- Carries the glass code disc of an optical encoder on the end of a motor shaft
- Datum: the disc's front face; lengths toward the motor are negative
- Disc: bore 10 mm, outside 34 mm, 1 mm thick; it is shifted up to 0.15 mm sideways to centre its track, then glued
- Shaft: 7.98 mm across, ends at +1 mm, with a flat 3.5 mm from the axis, centred at −3 mm
- The hub must slide along the shaft to a gauge, then lock at a fixed angle, by a key from the side at −3 mm
- Room: a 20 mm bore around it; a fixed metal face at −6.3 mm; a circuit board at +2.4 mm
- Up to 6000 rpm and 95 °C, with almost no torque
- Needed: 30,000 a year

The disc has to run square to the shaft, so its seat and the 8 mm bore are turned in one chucking. Aluminium is light and quick to cut, and the load is next to nothing.

A shoulder of 16 mm diameter gives the glass a glue face 3 mm wide all round. The pilot inside the disc is 9.7 mm, which leaves the 0.15 mm each way for centring. The hub ends flush with the disc's rear face, 1.4 mm short of the board, and its front end stays 0.6 mm off the fixed face.

One M3 set screw on the shaft's flat locks both height and angle. From the flat at 3.5 mm, a 4 mm screw ends at 7.5 mm radius and so stays inside the 8 mm radius of the hub. Its hole leaves 1.2 mm of metal toward the front end and 1.5 mm under the disc's seat.

CAD program (build123d, mm):

```python
"""Disc hub. Slides along the shaft to a gauge; its screw on the shaft's flat then locks its height and angle.

z = 0 is the hub's front end and z points away from the motor, so the disc's front face lies at z = 5.7.
The _AT values count from the motor's mounting face, 120 mm ahead of the disc's front face.
"""

from build123d import *

LEAD_IN = 0.3
STUB_D = 8
FLAT_AT = 117
DISC_AT = 120
DISC_T = 1
DISC_BORE = 10
DISC_HUB_AT = 114.3
DISC_HUB_D = 16
DISC_PLAY = 0.3


def half_section(points, rounded=(), radius=0.6):
    """The (radius, z) outline of a round piece, with fillets at the corners so numbered."""
    with BuildSketch(Plane.XZ) as section:
        with BuildLine():
            Polyline(*points, close=True)
        make_face()
        if rounded:
            fillet([section.vertices().sort_by_distance(points[k])[0] for k in rounded], radius)
    return section.sketch


DISC_SEAT, DISC_HUB_L, DISC_PILOT_D = DISC_AT - DISC_HUB_AT, DISC_AT + DISC_T - DISC_HUB_AT, DISC_BORE - DISC_PLAY
DISC_HUB_OUTSIDE = [(DISC_HUB_D / 2 - LEAD_IN, 0), (DISC_HUB_D / 2, LEAD_IN), (DISC_HUB_D / 2, DISC_SEAT), (DISC_PILOT_D / 2, DISC_SEAT),
                    (DISC_PILOT_D / 2, DISC_HUB_L - LEAD_IN), (DISC_PILOT_D / 2 - LEAD_IN, DISC_HUB_L)]
DISC_HUB_INSIDE = [(STUB_D / 2 + LEAD_IN, 0), (STUB_D / 2, LEAD_IN), (STUB_D / 2, DISC_HUB_L)]

with BuildPart() as hub:
    revolve(half_section([*DISC_HUB_OUTSIDE, *DISC_HUB_INSIDE[::-1]]), Axis.Z)
    with BuildSketch(Plane.YZ):
        with Locations((0, FLAT_AT - DISC_HUB_AT)):
            Circle(1.5)
    extrude(amount=DISC_HUB_D, mode=Mode.SUBTRACT)

result = hub.part
```
